- Holds a fixed upright post in the end of a jib's box beam.
- Datum: the upward face of the post's 88 mm collar.
- Post: 79.96 mm in diameter, 171.5 mm long above the collar, with a 1 mm fillet at its root.
- Beam: structural steel, 120 wide, 160 high, 6 mm wall. Its underside lies 6 mm above the datum, and it has 100.3 mm holes in top and bottom.
- A 100 mm cap on top draws the post upward. It must bear on this part and not on the post.
- Load: 3.5 kN m of bending from the post, and 2 kN downward.
- Workshop air; 20 per year.

The post's bending has to reach both the top and the bottom of the beam, so the sleeve passes right through and is welded at each. S355 suits the beam. Thick-walled tube, turned to 100 mm outside, leaves a 10 mm wall round the post.

The length is 172 mm, 6 mm beyond the beam at each end for the welds. It is also 0.5 mm longer than the post, which gives the cap something to pull against.

The 80 mm bore is finished after welding, over the lower 144 mm only. Above that it opens to 81 mm, with a short cone between. Over the fitted length the edge pressure is 6 x 3.5 kN m / (80 x 144²) = 13 MPa. A 1.5 mm chamfer at the mouth leads the post in and clears its fillet.

CAD program (build123d, mm):

```python
"""Elbow sleeve."""

from build123d import *

UP, DOWN = (Align.CENTER, Align.CENTER, Align.MIN), (Align.CENTER, Align.CENTER, Align.MAX)
LEAD = 1
INNER_H = 160
SLEEVE_D = 100
SLEEVE_L = INNER_H + 12
SLEEVE_MOUTH = 1.5
SLEEVE_FIT_L = 144
SLEEVE_RELIEF = 81
ROOT = 80


def step_root(post, z):
    """The smallest circular edge at this height; at z = 0 it is the mouth of the bore."""
    return post.edges().filter_by(GeomType.CIRCLE).filter_by_position(Axis.Z, z - 0.1, z + 0.1).sort_by(SortBy.RADIUS)[0]


with BuildPart() as sleeve:
    Cylinder(SLEEVE_D / 2, SLEEVE_L, align=UP)
    chamfer(sleeve.edges().filter_by(GeomType.CIRCLE), LEAD / 2)
    with Locations((0, 0, SLEEVE_L)):
        CounterBoreHole(ROOT / 2, SLEEVE_RELIEF / 2, SLEEVE_L - SLEEVE_FIT_L)
    with Locations((0, 0, SLEEVE_FIT_L)):
        Cone(ROOT / 2 - 0.3, SLEEVE_RELIEF / 2, 2, align=DOWN, mode=Mode.SUBTRACT)
    chamfer(step_root(sleeve, 0), SLEEVE_MOUTH)  # leads the post in, and clears its fillet

result = sleeve.part
```
